One axle should fit every finger joint of a robot hand: 14 in a hand, 700 a year. Along it, zero is the finger's middle.

The part that carries it, metal or nylon, begins at -6.35 and grips it by a press fit. At the knuckle this grip ends at -2.7. There two ball bearings, 4 x 7 x 2 mm, follow up to 5.1 and carry a free pulley. At every joint two more such bearings sit in the forked link's cheeks, from 7.45 to 9.45 on either side. Their inner rings are 5 mm in outside diameter, and their outer rings begin at 6. Both must be kept from walking off the ends, which lie in 9 mm recesses.

At stall, belts load the knuckle's axle with 70 N at -0.55, 55 N at 3.5 and, through the far cheek, 55 N at 8.45. There is no lubrication beyond the bearings' own.

At the knuckle the axle is held at one side and loaded along the rest. With all belt pulls added in one direction, the bending at -2.7 is 70 x 2.15 + 55 x 6.2 + 55 x 11.15 = 1,100 N mm. On a 4 mm section this is 175 MPa. I take stainless steel 420, turned, hardened to 48 HRC and then ground, so that it also keeps its size when bearings are pressed on.

It is 18.9 mm long and ends flush with the outer bearings. The ground diameter is 4.006 mm, a light press in the rings.

A collar from -7.45 to -6.35 does two jobs: the carrying part stops on one side of it and a cheek's bearing on the other. Its 5 mm diameter backs the inner ring and stays off the outer one.

Each end has an M2.5 thread, 5.5 mm deep, for a screw whose head keeps the bearing on. The middle 7.9 mm stay solid, where the bending is greatest.

The part in CadQuery (millimetres):

```python
"""Axle. It is pressed home against its collar, and the lower cheek's bearing against the collar's other side."""

import cadquery as cq

RING_PRESS = 0.006
SEAT = 7.45
RECESS = 9.45
TONGUE = (-6.35, -3)
AXLE_D, AXLE_SCREW, AXLE_COLLAR = 4, 2.5, 5  # the last backs the inner ring of the lower cheek's bearing
AXLE_THREAD = 5.5


def axle_section():
    d = AXLE_D + RING_PRESS
    return [(0, -RECESS), (d - 0.4, -RECESS), (d, 0.2 - RECESS), (d, -SEAT), (AXLE_COLLAR, -SEAT), (AXLE_COLLAR, TONGUE[0]), (d, TONGUE[0]), (d, RECESS - 0.2), (d - 0.4, RECESS), (0, RECESS)]


part = (
    cq.Workplane("XZ")
    .polyline([(d / 2, z) for d, z in axle_section()])
    .close()
    .revolve(360, (0, 0), (0, 1))
)
for side in (-1, 1):
    screw_hole = (
        cq.Workplane("XY", origin=(0, 0, side * RECESS))
        .circle(AXLE_SCREW / 2)
        .extrude(-side * AXLE_THREAD)
    )
    part = part.cut(screw_hole)

result = part
```
